This is the starboard half of the fender round a 10.7 kg radio-controlled boat, which may hit a jetty at 1 m/s (5.4 J).

It mounts on the joint between hull and deck:

- Two ABS flanges, each 3 mm thick and 1.6 mm apart, make a stack 7.6 mm high. They stand 9 mm out from the shell.
- In plan, the flanges' edge runs 205.5 mm from the centreline, straight for 334 mm from the stern edge. The bow is a half ellipse, 278 mm long. The stern corner has a radius of 12 mm.
- At stem and stern it meets a mirrored port half on the centreline.

It goes on after the shells are screwed together and must stay on without screws. Expect sun, fresh water and scraping on stone. 2,000 a year.

EPDM stands sun and water, and compression moulding suits a long, thick rubber piece at this volume.

A channel in the inner face grips the flanges. It is 7.3 mm high for a 7.6 mm stack, so the lips pinch, and ends 0.2 mm beyond the flanges' edge, so the edge doesn't bottom first. The ends are cut square on the centreline and bonded to the other half. The closed ring stretches off for repair, but for the same reason it doesn't hold itself on. It is about 1.3 mm longer than the flanges' edge, and a 334 mm side needs only 0.6 mm of that to bow out by 8.5 mm, which frees its lips. To draw the stem or a stern corner off by as much takes about 17 mm, under 1% of the ring's 1.8 m, and rubber gives that easily. Only the lips' pinch would hold them, and a snag on stone could pull them off. So the channel's lower face is also bonded to the lower flange all the way round, 8.5 mm wide, with a rubber-toughened cyanoacrylate graded for EPDM and ABS. The lower flange is the hull's, of bare ABS; the upper one is the deck's, and a bond there would hold only as well as the deck's paint. The adhesive sets in seconds, so it goes in once the ring is on: the lower lip is prised down and the flange wetted, a hand's length at a time. For repair, that bond is cut first.

Outside the channel lies 7.3 mm of rubber. The stern corner, the shoulder and the stem hit first, so pads there raise it to 11.3 mm. Half-round grooves, 1.5 mm deep and about 7 mm apart, run up the pads. The section is 21 mm high with rounded outer edges. Whether it takes 5.4 J without marking the flanges is for a drop test.

The model, in build123d:

```python
"""Starboard bumper: x to starboard from the centreline, y forward, z up. The flanges' stern edge lies at y = 11, and the underside of their stack at z = 147."""

import functools
import math
from build123d import *

HALF_BEAM, STERN_Y, SHOULDER_Y, BOW_RUN, STERN_CORNER = 196.5, 20, 345, 269, 3
WALL = 3
DRAFT = 1
FLANGE_Z = 147
FLANGE_OUT = 9
GASKET_GAP = 1.6
HULL_TOP = FLANGE_Z + WALL
DECK_Z = HULL_TOP + GASKET_GAP
BUMPER_Z, SHEER_Z, BUMPER_OUT, PAD_OUT, RIB_PITCH = 141, 162, 16.5, 20.5, 7
STERN_PAD_X, STERN_PAD_Y, BOW_PAD_X, SHOULDER_PAD = 139, 80, 62, (402, 560)


def tan(degrees):
    return math.tan(math.radians(degrees))


def ring(points, radius=0, corners=None):
    """A closed outline through points, its corners rounded."""
    wire = Wire.make_polygon(points)
    if not radius:
        return wire
    chosen = [v for v in wire.vertices() if corners is None or any((Vector(v) - Vector(points[k])).length < 1e-6 for k in corners)]
    face = Face(wire)
    return face.fillet_2d(radius, [v for v in face.vertices() if any((Vector(v) - Vector(c)).length < 1e-6 for c in chosen)]).outer_wire()


def taper(*wires):
    return Solid.make_loft(list(wires), ruled=True)


def block(x0, x1, y0, y1, z0, z1, draft=DRAFT, radius=0, at=None):
    """A drafted block. Its sizes hold at z0 (or at), and it grows toward z1."""
    grown = lambda z: (z - (z0 if at is None else at)) * math.copysign(tan(1), z1 - z0) * draft
    x0, x1, y0, y1 = *sorted((x0, x1)), *sorted((y0, y1))
    return taper(*(ring([(x0 - g, y0 - g, z), (x1 + g, y0 - g, z), (x1 + g, y1 + g, z), (x0 - g, y1 + g, z)], radius and radius + g) for z in sorted((z0, z1)) for g in [grown(z)]))


def post(x, y, z0, z1, d, draft=DRAFT):
    """A round boss or pocket, d across at z0 and growing toward z1."""
    plane, length = Plane((x, y, z0), x_dir=(1, 0, 0), z_dir=(0, 0, z1 - z0)), abs(z1 - z0)
    return Solid.make_cone(d / 2, d / 2 + length * tan(draft), length, plane) if draft else Solid.make_cylinder(d / 2, length, plane)


def pin(x, y, z0, z1, d):
    return post(x, y, z0, z1, d, 0)


def sheer(out, z, rake=0, stern=None, corner=None):
    """The sheer line grown by out, at height z; rake draws the bow in."""
    a, b = HALF_BEAM + out, BOW_RUN + out - rake
    y, r = STERN_Y - out if stern is None else stern, corner or max(STERN_CORNER + out, 1.5)
    bow = Edge.make_ellipse(b, a, Plane((0, SHOULDER_Y, z), x_dir=(0, 1, 0), z_dir=(0, 0, 1)), -90, 90)
    k = r * (1 - math.sqrt(0.5))
    return Wire([bow, Edge.make_line((-a, SHOULDER_Y, z), (-a, y + r, z)), Edge.make_three_point_arc((-a, y + r, z), (k - a, y + k, z), (r - a, y, z)), Edge.make_line((r - a, y, z), (a - r, y, z)),
                 Edge.make_three_point_arc((a - r, y, z), (a - k, y + k, z), (a, y + r, z)), Edge.make_line((a, y + r, z), (a, SHOULDER_Y, z))])


def slab(out, z0, z1, **shape):
    return Solid.extrude(Face(sheer(out, z0, **shape)), (0, 0, z1 - z0))


def pad_ribs():
    """Places of the grooves in the starboard bumper's pads."""
    a, b = HALF_BEAM + PAD_OUT, BOW_RUN + PAD_OUT
    bow = Edge.make_ellipse(b, a, Plane((0, SHOULDER_Y, 0), x_dir=(0, 1, 0), z_dir=(0, 0, 1)), -90, 0)
    steps = round(bow.length / RIB_PITCH)
    points = [bow @ ((k + 0.5) / steps) for k in range(steps)]
    on_bow = [(p.X, p.Y) for p in points if SHOULDER_PAD[0] + 6 < p.Y < SHOULDER_PAD[1] - 5 or p.X < BOW_PAD_X - 6]
    return on_bow + [(x, STERN_Y - PAD_OUT) for x in range(STERN_PAD_X + 8, 198, RIB_PITCH)] + [(a, y) for y in range(STERN_PAD_Y - 8, 20, -RIB_PITCH)]


def bumper_channel():
    return slab(FLANGE_OUT + 0.2, FLANGE_Z + 0.15, DECK_Z + WALL - 0.15)  # a little narrower than the flanges that it grips


@functools.cache
def make_starboard_bumper():
    # The halves are bonded end to end at the stem and the stern, and the channel's lower face to the hull's flange; once that bond is cut, the ring stretches off
    with BuildPart() as pads:
        add(slab(PAD_OUT, BUMPER_Z, SHEER_Z, corner=17))
        fillet(pads.edges().group_by(Axis.Z)[0] + pads.edges().group_by(Axis.Z)[-1], 3.5)
        zones = [[(STERN_PAD_X - 8, 12), (STERN_PAD_X + 4, -6), (230, -6), (230, STERN_PAD_Y - 8), (204, STERN_PAD_Y + 10)],
                 [(200, SHOULDER_PAD[0] - 10), (232, SHOULDER_PAD[0] + 18), (232, 570), (156, SHOULDER_PAD[1] + 4), (120, SHOULDER_PAD[1] - 1), (120, 450)],
                 [(-5, 590), (BOW_PAD_X + 4, 590), (BOW_PAD_X + 2, 650), (-5, 650)]]
        add(Compound([Solid.extrude(Face(ring([(x, y, 130) for x, y in zone])), (0, 0, 40)) for zone in zones]).solids()[0].fuse(*[Solid.extrude(Face(ring([(x, y, 130) for x, y in zone])), (0, 0, 40)) for zone in zones[1:]]), mode=Mode.INTERSECT)
    with BuildPart() as bumper:
        add(slab(BUMPER_OUT, BUMPER_Z, SHEER_Z, corner=14))
        fillet(bumper.edges().group_by(Axis.Z)[0] + bumper.edges().group_by(Axis.Z)[-1], 3)
        add(pads.part)
        add([slab(0.5, 130, 170), bumper_channel(), block(-250, 0, -20, 660, 130, 170, 0)], mode=Mode.SUBTRACT)
        add([pin(x, y, 130, 170, 3) for x, y in pad_ribs()], mode=Mode.SUBTRACT)
    return bumper.part


result = make_starboard_bumper()
```
